This shaft carries a joint motor's torque into its reduction gear, at up to 2,020 rpm. A Ø15 tube with wires runs through its middle, turning slowly.

Positions in mm from the front bearing's inner face, toward the motor:

| Neighbour | Bore | From, to |
|---|---|---|
| Front bearing 6805 | 25 | −7, 0 |
| Gear's cam | 28 | 1, 14.5 |
| Rear bearing 6805, locates the shaft both ways | 25 | 34, 41 |
| Lip seal 25 × 32 × 4, holds the gear's grease | 25 | 43, 47 |
| Rotor, bonded | 24 | 64, 96 |
| Brake hub, pressed on | 22 | 111, 124 |

A 15 × 21 × 3 seal sits inside the front end, against the tube. A 1.2 mm circlip with a Ø24.2 groove holds the rear bearing. The seal is pushed on from the motor end and its lip must not be cut.

The torque reaches 4.9 N·m when the brake slips. 6,000 a year.

Strength hardly matters. At the brake hub's seat, the thinnest driven section (Ø22 over an Ø18 bore), 4.9 N·m gives about 4 MPa. The bore sets the sizes: Ø18 clears the wire tube by 1.5 mm all round.

The shaft is turned from tempered 42CrMo4 tube, which can be hardened where the seal runs. That band is induction hardened, and the seats are then ground. Bearing seats are 0.004 mm a side over size, cam and hub seats 0.02 mm for a firm press.

Diameters fall from the cam's collar toward both ends, so every part but the rear bearing slides over smaller seats to its own. As drawn, that bearing is pressed along 22 mm of its own Ø25.008 journal, over the band where the seal runs, and may score it. Before the shaft is made, the journal from the circlip's groove to the cone must come down to Ø24.97, which is within the h11 that the seal allows. A Ø30.4 collar stops the cam. The Ø28 waist gives the rear bearing its shoulder, with the circlip's groove on the other side.

Between the rotor's Ø23.95 seat and the Ø25 journal lies a 20° cone. It opens the seal's lip gently, and the rotor later stops on it. A Ø21 recess in the front end holds the inner seal.

The part in FreeCAD (millimetres):

```python
"""Large input shaft."""

import FreeCAD as App
import Part
from FreeCAD import Vector
from math import radians, tan

PRESS = 0.02  # interference a side on ground seats
BEARING_FIT = (0.004, 0.006)  # interference a side on the shaft (k5) and in the end plate; retaining rings take the thrust
BOND = 0.05  # play for the glue between machined faces, on the diameter
SEAL_CONE = 20  # degrees: the lead-in that opens a seal's lip onto its track
DECK = 5  # wall behind the motor
HUB_AT = 1
HUB_LENGTH = 13


class Spindle:
    """Diameters of what turns with a motor; base, shoulder and elbow share one set"""

    journal = 25
    bearing_width = 7
    cam_seat = 28
    rotor_seat = 24
    hub_seat = 22
    bore = 18
    shaft_seal = (32, 4)  # on the journal: outside, width
    axle_seal = (21, 3)  # between shaft and axle: outside, width
    shaft_ring = (24.2, 1.2, 2)  # lugless retaining ring: groove diameter, thickness, breadth


class Module:
    """One size of joint. Its origin is where the port's axis crosses the joint's, with z toward the lid and x out of the port."""

    spindle = Spindle
    out = 93  # to the face of the output flange
    deck = 32
    stack = (15, 27, 57, 62)  # from the flange face: circular spline, outer ring, end plate, shoulder
    teeth_width = 14
    motor = (110, 64, 30, 9)  # stator, rotor, stack length, end turns

    stator_top = deck - DECK - 1 - motor[3]
    rear_bearing = stack[3] - spindle.shaft_seal[1] - 2 - spindle.bearing_width  # from the flange face


def section(*corners):
    """Half section of a round piece. A corner is (radius, z) or (radius, z, its chamfer)."""
    places = [Vector(c[0], 0, c[1]) for c in corners]
    points = []
    for i, corner in enumerate(corners):
        here = places[i]
        if len(corner) == 3:
            for neighbour in (places[i - 1], places[(i + 1) % len(places)]):
                along = neighbour - here
                points.append(here + along * (corner[2] / along.Length))
        else:
            points.append(here)
    return Part.Face(Part.makePolygon(points + points[:1]))


def seal_cone(rise):
    return rise / tan(radians(SEAL_CONE))


def shaft_seats(m):
    """The ground seats of front bearing, wave generator, rear bearing with its seal, and brake hub, as (radius, from, to); z = 0 at the front bearing's shoulder."""
    s, zero = m.spindle, m.stack[0] - m.out
    journal, hub_at = s.journal / 2 + BEARING_FIT[0], m.deck + HUB_AT - zero
    rear = (journal, m.rear_bearing - m.stack[0], m.stator_top - m.motor[2] - 1 - zero)
    return [(journal, -s.bearing_width, 0), (s.cam_seat / 2 + PRESS, 0, m.teeth_width + 0.5), rear, (s.hub_seat / 2 + PRESS, hub_at, hub_at + HUB_LENGTH)]


def shaft_ring_groove(m):
    start = m.rear_bearing + m.spindle.bearing_width - m.stack[0]
    return start, start + m.spindle.shaft_ring[1] + 0.1


def input_shaft_section(m):
    """The seal goes on over a cone that starts 0.3 inside its free lip; the rotor then stops on that cone."""
    s, (low, high) = m.spindle, shaft_ring_groove(m)
    (journal, start, _), (cam, _, cam_end), (_, bearing_at, rotor_at), (hub, hub_at, end) = shaft_seats(m)
    collar, waist, rotor, groove = s.cam_seat / 2 + 1.2, s.cam_seat / 2, s.rotor_seat / 2 - BOND / 2, s.shaft_ring[0] / 2
    seal, floor = s.axle_seal[0] / 2, start + s.axle_seal[1]
    front = [(s.bore / 2, floor), (seal, floor), (seal, start, 0.3), (journal, start, 0.4), (journal, 0), (cam, 0, 0.3), (cam, cam_end), (collar, cam_end)]
    middle = [(collar, cam_end + 3), (waist, cam_end + 3), (waist, bearing_at), (journal, bearing_at), (journal, low), (groove, low), (groove, high), (journal, high)]
    toe = rotor_at + 0.3
    rear = [(journal, toe - seal_cone(journal - rotor)), (rotor, toe), (rotor, hub_at), (hub, hub_at), (hub, end, 0.4), (s.bore / 2, end)]
    return section(*front, *middle, *rear)


m = Module

shaft = input_shaft_section(m).revolve(Vector(0, 0, 0), Vector(0, 0, 1), 360)

result = shaft
Part.show(result)
```
